A solid-state relay switches the heaters of a laboratory oven, and sheds about 16 W at full current. This part cools it, without a fan.
- The relay is 60 mm high, 45 mm wide and 23 mm deep, with a flat metal back. Two M4 × 8 screws hold it, 47.6 mm apart on its vertical centreline, through a base 3 mm thick. Its wires leave at top and bottom.
- It hangs on an upright steel partition, 1 mm thick, whose other side faces the oven's insulation and is warm.
- Air enters and leaves through louvres in the panel opposite, and rises by its own warmth.
- Room on the partition: 200 mm wide, 115 mm high and 70 mm deep; a thermostat's capillary runs in front.
- All screws are driven from the louvred side.
- 2,000 ovens a year, one in each.

With no fan, the air must rise past the fins by itself, so they stand upright and are open at top and bottom. That makes the section the same all along, which suits an extrusion: 6063 aluminium, sawn to 90 mm, drilled, and anodised black so that it radiates better.

The relay sits on a bed 5 mm thick, between two groups of four fins. The 53 mm between the groups leaves 4 mm on each side of it, and keeps its terminals and screws in reach. The fins are 40 mm high and 2 mm thick, with 9 mm of air between them. I estimate 1.6 K/W, so 16 W × 1.6 = 26 K over the bay's air; that is still to be tested.

Two feet hold the bed 6 mm off the partition. Air can then pass behind it, and little heat comes across from the warm sheet. Four screws go through bed and feet, clear of the relay's ends. The M4 threads are 5 mm long, about seven turns, and the relay's screws end flush with the bed's back.

The sink needs a sure earth, as its relay switches 110 V mains. Anodising and paint insulate it from the earthed partition, so on plain screws alone it could stand live if the relay's insulation failed. After anodising, a spot-facer therefore bares the metal, 10 mm across, round the two upper fixing holes on the relay's side. Toothed washers, 8 mm across, go there under the screws' heads, and the tapping screws, which bite into the partition, earth the sink. There are two, so that it stays earthed if one works loose.

The model, in FreeCAD:

```python
"""Heat sink. Black extrusion, held off the partition by two feet; its upright fins stand open to the louvres on both sides of the relay. 1.6 K/W for 16 W.

In the oven, y points up and z away from the partition, which is z = 0.
"""

import FreeCAD as App
import Part
from FreeCAD import Vector

M4 = 4
CLEAR_4 = 4.5
SINK_L = 90
SINK_FOOT = 6
SINK_BED = 5
SINK_FOOT_W, SINK_FOOT_SPAN, SINK_SCREW_SPAN, FIRST_FIN, FINS, FIN_T, FIN_H, FIN_PITCH = 9, 36, 76, 27.5, 4, 2, 40, 11
SINK_W, SINK_H = 2 * (FIRST_FIN + (FINS - 1) * FIN_PITCH) + FIN_T, SINK_FOOT + SINK_BED
SINK_SCREWS = [(x * SINK_FOOT_SPAN / 2, y * SINK_SCREW_SPAN / 2) for x in (-1, 1) for y in (-1, 1)]
RELAY_SPAN = 47.6


def bar(x, z, width, height):
    """Bar over the full length of the sink, centred on x, standing on z."""
    return Part.makeBox(width, SINK_L, height, Vector(x - width / 2, -SINK_L / 2, z))


def hole(x, y, radius):
    """Cutter for a hole along z, through feet and bed."""
    return Part.makeCylinder(radius, SINK_H + 2, Vector(x, y, -1))


bed = bar(0, SINK_FOOT, SINK_W, SINK_BED)
fins = [bar(side * (FIRST_FIN + k * FIN_PITCH), SINK_H, FIN_T, FIN_H) for side in (-1, 1) for k in range(FINS)]
feet = [bar(side * SINK_FOOT_SPAN / 2, 0, SINK_FOOT_W, SINK_FOOT) for side in (-1, 1)]
sink = bed.multiFuse(fins + feet).removeSplitter()

# all edges along the extrusion
sink = sink.makeFillet(0.8, [e for e in sink.Edges if abs(e.Length - SINK_L) < 1e-6])

# after anodising, the metal is bared 10 across round the upper two of these, on the relay's side: toothed washers earth the sink there
holes = [hole(x, y, CLEAR_4 / 2) for x, y in SINK_SCREWS]
holes += [hole(0, side * RELAY_SPAN / 2, M4 / 2) for side in (-1, 1)]
sink = sink.cut(holes)

result = sink
Part.show(result)
```
